- Closes the back of a camera housing on a robot's nose, to IP65, and comes off for service.
- Datum: the housing's middle, and the bottom edge of its rim.
- Rim: flat, 314 wide, 99 high, corners of radius 10; each upper corner is cut off 25 in and 20 down. The housing passes through a 320 wide opening.
- On the rim lies a foam seal, 6 wide and 2 thick. It also rings each screw's post, 14 across, as the screws stand inside the 6 wide strip. Spigots stop the cover at 1.4.
- Posts for 2.9 thread-forming screws at (±50, 8), (±148, 9), (±148, 67) and (±50, 91).
- A potted hub, 112 × 24 × 10, needs a flat seat inside, centred at (0, 31).
- One 6 mm cable leaves, and the air inside must be able to breathe.
- 100 a year.

Everything it meets is flat, so a flat plate does the job: 5052 aluminium sheet, 3 thick, laser-cut in one pass with all its holes. It needs no tool and no coating.

The thickness follows from the seal. Foam at about 0.05 MPa on a 6 mm rim pushes with 0.3 N/mm. Over the 100 mm between screws, 3 mm sheet bows by less than 0.1, against 0.6 of squeeze.

The outline repeats the rim, so it passes the opening with the housing. Eight 3.4 holes clear the screws.

The cable gets a 16.5 hole for an M16 gland at (0, 73), above the hub. An 8 mm hole, 70 to one side and 41 up, takes a stick-on membrane vent. It lies beyond the hub's end, so the hub doesn't cover it. The hub itself is glued to the plain inner face.

The model, in CadQuery:

```python
"""Bar cover, with its inner face at z = 0. Heights (y) count from 619 below the rim's bottom edge."""

import cadquery as cq

SIDES = (1, -1)
CLEAR = {3: 3.4, 4: 4.5, 5: 5.5, 6: 6.6, 8: 9, 10: 11, 12: 13}  # clearance holes
SHEET_T = 3
GLAND_HOLE = 16.5
BAR_BACK = ((157, 619), (157, 698), (132, 718))
BAR_COVER_SCREWS = ((50, 627), (148, 628), (148, 686), (50, 710))
BAR_GLAND_Z = 692
BAR_VENT = (70, 660)


def symmetric(half):
    """An outline from its half at x >= 0."""
    return [*half, *((-x, y) for x, y in reversed(half) if x)]


BAR_COVER_FIXINGS = [(s * x, z) for x, z in BAR_COVER_SCREWS for s in SIDES]
BAR_GLAND = (0, BAR_GLAND_Z)

cover = cq.Workplane("XY").polyline(symmetric(BAR_BACK)).close().extrude(SHEET_T).edges("|Z").fillet(10)
for places, d in ((BAR_COVER_FIXINGS, CLEAR[3]), ([BAR_GLAND], GLAND_HOLE), ([BAR_VENT], 8)):
    cover = cover.faces(">Z").workplane(origin=(0, 0, SHEET_T)).pushPoints(places).hole(d)

result = cover
```
